A satellite antenna, 27 mm across at most, 62 mm tall and 25 g, must stand upright outside a drone's tail with a clear view of the sky. With the origin in the centre of the hull's seam, x toward the tail and z up, the tail wall stands at x 109 at z 1.2 and leans in by 6°, with 3.4 mm holes at y ±19, z 23; at its foot a flange with its top at z 1.2 runs out to x 115, with a 2 mm radius in the corner. The antenna screws on a 1/4-36 bulkhead jack 11 mm long, whose lead comes from below, a removable lid overhangs the wall above z 32, and 100 aircraft a year each need one bracket, out in the rain.

A light antenna beside a leaning wall needs no more than an angle. I cut it from 2 mm 5052-H32, 50 mm wide, bend it once, to an inside angle of 96°, so that its back follows the wall, and paint it.

The shelf rests on the hull's flange, which takes the weight, and runs out to x 149. The bend's outer radius is 4 mm, so it clears the 2 mm radius in the hull's corner. The back rises 27 mm, enough for the two screws, and ends at about z 28, under the lid, which therefore comes off with the antenna in place.

The 6.5 mm jack hole is at x 128. That keeps the antenna's side about 5 mm from the shelf's back and lets the jack's hexagon pass outside the flange. The corners are rounded to 1.5 mm for the hands that carry the aircraft.

CAD program (CadQuery, mm):

```python
"""Antenna shelf. An angle that stands on the tail's flange; its origin is the centre of the hull's seam."""

import math
import cadquery as cq

WALL = 1.2  # the hull's thickness; the top of its flange lies this far above the seam
DRAFT = 6
WAIST = 109
M3_CLEAR = 3.4
SHEET = 2
BEND_R = 2
SHELF_W, SHELF_REACH, SHELF_BACK, SHELF_CORNER_R = 50, 149, 27, 1.5
SHELF_SCREW_Y, SHELF_SCREW_Z = 19, 23
ANTENNA_X = 128
SMA_HOLE = 6.5
LEAN = math.radians(DRAFT)


def way(degrees):
    return cq.Vector(math.cos(math.radians(degrees)), math.sin(math.radians(degrees)), 0)


def inset(z):
    """How far the draft has drawn the wall in at z."""
    return (abs(z) - WALL) * math.tan(LEAN)


def on_wall(heading, z):
    """The plane of the flat side wall that faces heading, z from the seam; its normal points outward."""
    normal = way(heading) * math.cos(LEAN) + cq.Vector(0, 0, math.copysign(math.sin(LEAN), z))
    return cq.Plane(way(heading) * (WAIST - inset(z)) + cq.Vector(0, 0, z), way(heading + 90), normal)


heel, back = cq.Vector(WAIST, WALL, 0), way(90 + DRAFT)
inner = heel + cq.Vector(SHEET * math.tan(math.pi / 4 - LEAN / 2), SHEET, 0)
top = heel + back * SHELF_BACK

shelf = (
    cq.Workplane("XZ")
    .polyline([heel, cq.Vector(SHELF_REACH, heel.y, 0), cq.Vector(SHELF_REACH, inner.y, 0),
               inner, top + way(DRAFT) * SHEET, top])
    .close()
    .extrude(SHELF_W / 2, both=True)
    .edges(cq.selectors.NearestToPointSelector((inner.x, 0, inner.y)))
    .fillet(BEND_R)
    .edges(cq.selectors.NearestToPointSelector((heel.x, 0, heel.y)))
    .fillet(BEND_R + SHEET)
)
shelf = shelf.edges().filter(lambda e: abs(e.Length() - SHEET) < 0.01).fillet(SHELF_CORNER_R)

antenna_hole = (
    cq.Workplane("XY", origin=(ANTENNA_X, 0, WALL))
    .circle(SMA_HOLE / 2)
    .extrude(2 * SHEET, both=True)
)
screw_holes = (
    cq.Workplane(on_wall(0, SHELF_SCREW_Z))
    .pushPoints([(-SHELF_SCREW_Y, 0), (SHELF_SCREW_Y, 0)])
    .circle(M3_CLEAR / 2)
    .extrude(2 * SHEET, both=True)
)

result = shelf.cut(antenna_hole).cut(screw_holes)
```
